800,000 a year of a small shaft that joins a toy drone's gear wheel to its rotor. Heights are along the shaft's axis from the arm's upper face, up positive.

It runs in two oil-filled bronze bushes with 2.00 mm bores, at -6.5 to -4.5 and -2.2 to -0.2. Below them sits a plastic gear wheel with a 2.06 mm bore, from -9.8 to -6.55. Above them sits a plastic hub with a 1.75 mm bore, from -0.15 to 2.9. Shaft and wheel go in together from below, and the hub is pressed on last.

Underneath, there is a pocket 3.8 mm square, down to -14.9. The rotor turns at up to 9,400 rpm on 3.8 mN·m, or 10 mN·m when blocked, and pulls upward with 0.47 N. The wheel mustn't slip or creep off.

A plain pin would leave the upward pull to the wheel's press fit alone. I give the shaft a head, 3.2 mm across and 0.8 mm thick, under the wheel. The rotor's pull then seats the wheel against the head.

With a head and this many pieces, cold heading from stainless wire is the natural process: quick, and with hardly any waste. The diameters step down towards the top, 2.1, 1.97 and 1.8 mm, so the wheel and then the bushes slide freely over the thinner part. The wheel's and hub's seats are knurled and 0.04 to 0.05 mm over their bores, to carry torque in plastic.

Only the journal is ground, to 1.97 mm, for 0.03 mm of clearance in the bushes. Strength is no concern: 10 mN·m in the 1.8 mm end gives 16 x 10 / (π x 1.8³) = 9 MPa. The tip is chamfered to start the hub.

The part in CadQuery (millimetres):

```python
"""Rotor shaft."""

import cadquery as cq

FLOAT = 0.05
SHAFT, SHAFT_SEAT, SHAFT_TIP, SHAFT_HEAD, SHAFT_LOW, SHAFT_TOP = 1.97, 2.1, 1.8, 3.2, -9.8, 2.9
BUSH_LONG = 2
BUSH_ZS = (-6.5, -2.2)
HUB_LOW = BUSH_ZS[1] + BUSH_LONG + FLOAT

JOURNAL_LOW = BUSH_ZS[0] - 0.3


def shaft_profile(journal=SHAFT):
    """Head, the wheel's seat, the ground journal and the hub's seat."""
    return [(0, SHAFT_LOW - 0.8), (SHAFT_HEAD / 2 - 0.2, SHAFT_LOW - 0.8), (SHAFT_HEAD / 2, SHAFT_LOW - 0.6), (SHAFT_HEAD / 2, SHAFT_LOW), (SHAFT_SEAT / 2, SHAFT_LOW),
            (SHAFT_SEAT / 2, JOURNAL_LOW - 0.2), (journal / 2, JOURNAL_LOW), (journal / 2, HUB_LOW - 0.2), (SHAFT_TIP / 2, HUB_LOW),
            (SHAFT_TIP / 2, SHAFT_TOP - 0.3), (SHAFT_TIP / 2 - 0.2, SHAFT_TOP), (0, SHAFT_TOP)]


def make_rotor_shaft():
    return cq.Workplane("XZ").polyline(shaft_profile()).close().revolve(360, (0, 0), (0, 1))


result = make_rotor_shaft()
```
